At each end of a truck radiator's core, this part joins 68 aluminium tubes to a plastic tank and holds the tank down. From its centre, the tubes stand at 9.6 mm pitch. Each is 2 × 56 with nose radii of 0.85 and a small seam groove in the middle of one flat. Two aluminium tongues of 2 × 30 stand at ±331.2. The tank ends in a flange 4.5 thick, ±36.7 by ±347.6 outside and ±29.9 wide inside, with corner centres near (±329, ±17.5). Above the flange the tank's wall stands at ±33 by ±343.9. Its long sides carry upright ribs, up to 2.4 thick and 28.5 apart from ±14.25 on, which reach out to ±35.5; whatever holds the flange has to pass between them. A rubber ring 4.6 wide and 4 high lies under the flange and is to be squeezed to 2.8. Steel frames leave ±355 lengthwise. Coolant at 2 bar and 110 °C lifts the tank with about 9.6 kN. The yearly need is 40,000.

Tubes and tongues are aluminium, so I draw the part from 2.5 clad 3003 sheet and braze them in. The plastic tank comes later and has to be held mechanically.

A trough 4.5 deep runs round the edge for ring and flange, with 0.3 of play beside the flange and 0.9 at its ends. Its steep inner wall meets the tubes' noses and backs them. The rim carries 96 tabs, 9.5 wide, which fold over the flange once the tank is pressed down. Each holds about 100 N of coolant pressure, besides the rubber's push.

The slots are 0.05 larger a side than the tubes, for the braze. Each has a collar raised at 45°, whose flared underside leads the tube in; 68 tubes have to enter at once. A tooth left in each tube's slot reaches into the tube's seam groove, where a leak would otherwise be likeliest.

The part in FreeCAD (millimetres):

```python
"""Header. Drawn tray with a gasket trough and collared slots; its tabs stand upright until they are crimped over the tank's foot."""

from math import pi, radians, sin, tan
import FreeCAD as App
import Part
from FreeCAD import Vector

TUBES, TUBE_PITCH = 68, 9.6
TUBE_THICK = 2
TUBE_NOSE = 0.85
CORE_DEPTH = 56
FIN_HEIGHT = TUBE_PITCH - TUBE_THICK  # as squeezed in the stack
BRAZE_GAP = 0.05  # a side, in the headers' slots
PLATE_T = 2
TONGUE = 30
TUBE_X = [(k - (TUBES - 1) / 2) * TUBE_PITCH for k in range(TUBES)]
PLATE_X = TUBE_X[-1] + TUBE_THICK / 2 + FIN_HEIGHT
CORNER_X, CORNER_Y = 329, 17.5  # centres of the corners
HEADER_T, HEADER_R, RIM = 2.5, 1.25, 39.5
TROUGH, TROUGH_DEPTH, TROUGH_SLOPE = 30.4, 4.5, 80  # the trough's inner wall holds gasket and foot; its dry side is brazed to the tubes' noses and backs them
FLARE, FLARE_TOP = 0.8, (1.8, 51.8)  # a collar is raised at 45 degrees round each slot; its underside leads the tube in
SEAM_TOOTH = [(0.55, 0), (1.05, -0.3), (1.05, 0.3)]  # it is left standing in each slot and fills the groove of the tube's seam
GASKET_H = 4
SQUEEZE = 0.3
FOOT_T = 4.5
TAB_W, TAB_R, TAB_TIP, TABS_LONG, TABS_END = 9.5, 1, 33.4, 46, 2
FOOT_Z = HEADER_T + GASKET_H * (1 - SQUEEZE)
RIM_H = FOOT_Z + FOOT_T - TAB_R
TAB_FLAT = RIM - HEADER_T - TAB_R - TAB_TIP
TAB_LENGTH = TAB_FLAT + pi / 2 * (TAB_R + HEADER_T / 2)
RIB_PITCH = 28.5
TAB_PITCH = RIB_PITCH / 2
UP = Vector(0, 0, 1)


def rounded(width, length, radius, height):
    """A block on a rectangle with rounded corners."""
    box = Part.makeBox(width, length, height, Vector(-width / 2, -length / 2, 0))
    return box.makeFillet(radius, [edge for edge in box.Edges if edge.BoundBox.ZLength > height / 2])


def frustum(bottom, top, height):
    """A block whose rectangle changes from bottom to top, each a width and a length."""
    (x1, y1), (x2, y2) = [(width / 2, length / 2) for width, length in (bottom, top)]
    wedge = Part.makeWedge(-x1, 0, -y1, -y2, -x2, x1, height, y1, y2, x2)
    return wedge.rotated(Vector(0, 0, 0), Vector(1, 0, 0), 90)


def raised(half):
    """The room under the raised middle, of that half width at its foot, with sloping walls and conical corners."""
    r1 = half - CORNER_Y
    r2 = r1 - TROUGH_DEPTH / tan(radians(TROUGH_SLOPE))
    along = frustum((2 * CORNER_X, 2 * (CORNER_Y + r1)), (2 * CORNER_X, 2 * (CORNER_Y + r2)), TROUGH_DEPTH)
    across = frustum((2 * (CORNER_X + r1), 2 * CORNER_Y), (2 * (CORNER_X + r2), 2 * CORNER_Y), TROUGH_DEPTH)
    corners = []
    for angle, x, y in ((0, 1, 1), (90, -1, 1), (180, -1, -1), (270, 1, -1)):
        cone = Part.makeCone(r1, r2, TROUGH_DEPTH, Vector(0, 0, 0), UP, 90)
        corners.append(cone.rotated(Vector(0, 0, 0), UP, angle).translated(Vector(x * CORNER_X, y * CORNER_Y, 0)))
    return along.multiFuse([across] + corners).removeSplitter()


def edges_at(shape, z):
    """The edges that lie at that height."""
    return [edge for edge in shape.Edges if all(abs(vertex.Z - z) < 1e-5 for vertex in edge.Vertexes)]


def tray(inset, top):
    """All that lies above the header's underside (inset 0) or its wet side (inset HEADER_T)."""
    upper = [size + 2 * inset * tan(pi / 8) for size in FLARE_TOP]
    lower = [size + 4 * FLARE for size in upper]
    collar = frustum(lower, upper, 2 * FLARE)
    collars = [collar.translated(Vector(slot[0], 0, TROUGH_DEPTH - FLARE)) for slot in header_slots()]
    step = TROUGH - (HEADER_T - inset) * tan(radians(TROUGH_SLOPE / 2))
    half = RIM - inset
    body = rounded(2 * (CORNER_X + half - CORNER_Y), 2 * half, half - CORNER_Y, top - inset)
    body = body.cut(raised(step))
    body = body.makeFillet(HEADER_R + HEADER_T - inset, edges_at(body, 0))
    body = body.makeFillet(HEADER_R + inset, edges_at(body, TROUGH_DEPTH))
    return body.cut(collars).translated(Vector(0, 0, inset))


def header_slots():
    """Middle, width, length and corner radius of each slot."""
    tubes = [(x, TUBE_THICK + 2 * BRAZE_GAP, CORE_DEPTH + 2 * BRAZE_GAP, TUBE_NOSE + BRAZE_GAP) for x in TUBE_X]
    return tubes + [(side * (PLATE_X + PLATE_T / 2), PLATE_T + 2 * BRAZE_GAP, TONGUE + 2 * BRAZE_GAP, 2 * BRAZE_GAP) for side in (1, -1)]


def turned(shape, angle):
    """A turn about the header's upright axis."""
    return shape.rotated(Vector(0, 0, 0), UP, angle)


def tab_point(y, z):
    """A point of the tab's outline."""
    return Vector(-TAB_W / 2, y, z)


crimped = True

if crimped:
    bend = -HEADER_T - TAB_R
    outer = TAB_R + HEADER_T
    outside = Part.Arc(
        tab_point(0, 0),
        tab_point(bend + outer * sin(pi / 4), outer * sin(pi / 4)),
        tab_point(bend, outer),
    ).toShape()
    flat = Part.makePolygon([
        tab_point(bend, outer),
        tab_point(bend - TAB_FLAT, outer),
        tab_point(bend - TAB_FLAT, TAB_R),
        tab_point(bend, TAB_R),
    ])
    inside = Part.Arc(
        tab_point(bend, TAB_R),
        tab_point(bend + TAB_R * sin(pi / 4), TAB_R * sin(pi / 4)),
        tab_point(-HEADER_T, 0),
    ).toShape()
    foot = Part.LineSegment(tab_point(-HEADER_T, 0), tab_point(0, 0)).toShape()
    profile = Part.Wire([outside] + flat.Edges + [inside, foot])
else:
    profile = Part.makePolygon([tab_point(*p) for p in [(0, 0), (0, TAB_LENGTH), (-HEADER_T, TAB_LENGTH), (-HEADER_T, 0), (0, 0)]])
tab = Part.Face(profile).extrude(Vector(TAB_W, 0, 0))

sides = [tab.translated(Vector((k - (TABS_LONG - 1) / 2) * TAB_PITCH, RIM, RIM_H)) for k in range(TABS_LONG)]
ends = [turned(tab.translated(Vector((k - (TABS_END - 1) / 2) * TAB_PITCH, CORNER_X + RIM - CORNER_Y, RIM_H)), 90) for k in range(TABS_END)]
tabs = [turned(place, turn) for turn in (0, 180) for place in sides + ends]

tooth = Part.Face(Part.makePolygon([Vector(x, y, 0) for x, y in SEAM_TOOTH + SEAM_TOOTH[:1]])).extrude(Vector(0, 0, RIM_H))
slots = []
for x, width, length, radius in header_slots():
    slot = rounded(width, length, radius, RIM_H)
    if x in TUBE_X:
        slot = slot.cut(tooth)
    slots.append(slot.translated(Vector(x, 0, 0)))

header = tray(0, RIM_H).cut(tray(HEADER_T, RIM_H)).fuse(tabs).cut(slots)

result = header
Part.show(result)
```
